This part holds a 14 kg battery down in a robot that drives over rubble. There are two, one 95 mm either side of the battery's middle, and together they must take a 5 g jolt upwards, so 343 N each.

The battery is 150 mm wide. Either side of it stands a fixed channel whose top is 4 mm above the battery, with an M6 thread 96 mm from the middle line. A foam pad 120 mm long fills the gap and spreads the load. Along the battery, the carrying handle ends 66 mm from the middle and the plug begins at 127 mm; leave both free. The battery is lifted out from above for service, with these removed. It's dry in there. We need 80 a year.

A flat bar across the battery, screwed down at both ends, comes off upwards with two screws. It is laser-cut from 5052, 212 × 50 × 4 mm, with 6.6 mm holes 192 mm apart.

The width comes from the gap between handle and plug. Centred at 95 mm, a 50 mm strap runs from 70 to 120 mm and leaves 4 mm to the handle and 7 mm to the plug.

The thickness comes from bending. With 343 N spread over the 120 mm pad, the middle sees 343 / 2 × (96 − 30) = 11.3 N m. At 50 × 4 mm that is 11,300 / 133 = 85 MPa, against a yield of about 190. At 3 mm it would be 151 MPa, which leaves little for a harder knock.

The corners are rounded to 6 mm, since hands reach past them to the plug. Dry inside the hull, the bare alloy needs no coating.

The model, in OpenSCAD:

```openscad
// Battery strap.

$fn = 96;

CLEAR_M6 = 6.6;  // clearance hole, ISO 273
CLAMP_FOOT = 106;
CLAMP_BOLT = 96;
STRAP = [50, 2 * CLAMP_FOOT, 4];
CORNER = 6;
eps = 0.01;

module centred(size, radius) {
    offset(r = radius)
        square([size[0] - 2 * radius, size[1] - 2 * radius], center = true);
}

module drill(places, d, depth) {
    for (p = places)
        translate([p[0], p[1], -eps])
            cylinder(d = d, h = depth + 2 * eps);
}

difference() {
    linear_extrude(STRAP[2])
        centred(STRAP, CORNER);
    drill([[0, -CLAMP_BOLT], [0, CLAMP_BOLT]], CLEAR_M6, STRAP[2]);
}
```
